- Bottom deck of an indoor robot of 75 kg; everything in the base stands on it. 120 a year.
- Datum: robot centre, x right, y forward, mm.
- Castor forks swing through it in 56 mm circles at (±125, 174) and (±143, −161). The castors' top plates, 60 mm square, go up through it and are screwed to their mounts from below. Each castor's mount has three M6 screws from above, at (41, 0) and (−22, ±41) from the swivel, x outward. Up to 370 N per castor.
- Tyres fill x 192–238, y ±70; brakes start at x 174. Wheel carriers' lugs, 48 wide, and axle ends reach in to x 142, with a cable inboard. All move vertically.
- Posts: M8 from below at (±200, ±105). Guide shafts: M6 from below at (±159, ±44).
- M5 from above: (±35, 23), (±35, −179), (±126, −84), (±126, −40). M4: (±70, 137), (±70, 207).
- Eight M4 studs from below, radius 247, bearings ±18, ±54, ±116, ±158, each 14 clockwise.
- Grommets: 36 at (−80, 29), 10 at (−32, 85).
- A battery slides over the top.
- Surrounding tub: inside radius 267.

Every neighbour meets this part in one plane, so it is a flat plate: laser-cut, tapped in a jig and powder coated. I choose steel, 4.76 mm thick. It weighs about 6.3 kg, some 4 kg more than aluminium, and in a tall robot that weight is welcome at the bottom. The thickness gives nearly five turns of M6 thread, and the M4 studs from below need no nuts in the battery's way.

The outline is a disc of 264 mm radius, 3 mm clear of the tub. Each side has a stepped notch. The outer step starts at x = 171 and is 152 mm long, which leaves 6 mm before and behind the tyre. The inner step reaches in to x = 116 and is 54 mm wide, 3 mm clear of the lug on each side, with room for the cable. The castors get 63 mm square windows with round corners, which let their top plates through with 1.5 mm to spare on each side and are over 3 mm clear of the swinging forks. The notches' corners have 4 mm radii.

The part in CadQuery (millimetres):

```python
"""Floor plate."""

import math
import cadquery as cq

PLATE = 4.76
CLEAR = {3: 3.4, 4: 4.5, 5: 5.5, 6: 6.6, 8: 9}  # clearance holes
GUIDE_X = 159
GUIDE_Y = 44
CASTOR_AT = ((125, 174), (143, -161))
CASTOR_WINDOW = 63
MOUNT_FEET = ((41, 0), (-22, 41), (-22, -41))
FLOOR_R = 264
WHEEL_BAY, LUG_BAY = (171, 152), (116, 54)  # inner edge and length of the notches
FRAME_POST_AT = (200, 105)
CLIFF_LEAD_AT = (-32, 85)
SMALL_GROMMET = (10, 6)
SPILL_AT = (-80, 29)
SPILL_GROMMET = (36, 27.6)
CLIFF_R = 247
CLIFF_BEARINGS = (18, 54, 116, 158)
HOLDER_FIX = 14
BATTERY_Y = -78
BRACKET_FIX = (35, 101)
RAIL_Y = -62
RAIL_FIX = (126, 22)
DRIVER_Y = 172
DRIVER_FIX = (70, 35)
SIDES = (1, -1)


def corners(x, y):
    return [(x * a, y * b) for b in SIDES for a in SIDES]


def turned(bearing, x, y):
    b = math.radians(bearing)
    return (x * math.cos(b) + y * math.sin(b), y * math.cos(b) - x * math.sin(b))


CASTORS = [(x * side, y) for x, y in CASTOR_AT for side in SIDES]
MOUNT_HOLES = [(x + a * math.copysign(1, x), y + b) for x, y in CASTORS for a, b in MOUNT_FEET]
GUIDES = [(GUIDE_X * a, GUIDE_Y * b) for a in SIDES for b in SIDES]
CLIFFS = [*CLIFF_BEARINGS, *(360 - b for b in CLIFF_BEARINGS[::-1])]
TUB_HOLES = [turned(b, HOLDER_FIX, CLIFF_R) for b in CLIFFS]
BRACKET_HOLES = [(x, BATTERY_Y + y) for x, y in corners(*BRACKET_FIX)] + [(x, RAIL_Y + y) for x, y in corners(*RAIL_FIX)]
DRIVER_HOLES = [(x, DRIVER_Y + y) for x, y in corners(*DRIVER_FIX)]
FLOOR_THREADS = {6: MOUNT_HOLES, 5: BRACKET_HOLES, 4: TUB_HOLES + DRIVER_HOLES}

plate = cq.Workplane("XY").circle(FLOOR_R).extrude(PLATE)
for edge, length in (WHEEL_BAY, LUG_BAY):
    notches = (
        cq.Workplane("XY")
        .pushPoints([((edge + FLOOR_R / 2) * side, 0) for side in SIDES])
        .rect(FLOOR_R, length)
        .extrude(PLATE)
    )
    plate = plate.cut(notches)
plate = plate.edges("|Z").fillet(4)

windows = (
    cq.Workplane("XY")
    .pushPoints(CASTORS)
    .rect(CASTOR_WINDOW, CASTOR_WINDOW)
    .extrude(PLATE)
    .edges("|Z")
    .fillet(6)
)
plate = (
    plate.cut(windows)
    .faces(">Z")
    .workplane(origin=(0, 0, PLATE))
    .pushPoints(corners(*FRAME_POST_AT))
    .hole(CLEAR[8])
    .pushPoints(GUIDES)
    .hole(CLEAR[6])
    .pushPoints([SPILL_AT])
    .hole(SPILL_GROMMET[0])
    .pushPoints([CLIFF_LEAD_AT])
    .hole(SMALL_GROMMET[0])
)
for d, points in FLOOR_THREADS.items():
    plate = plate.pushPoints(points).hole(d)

result = plate
```
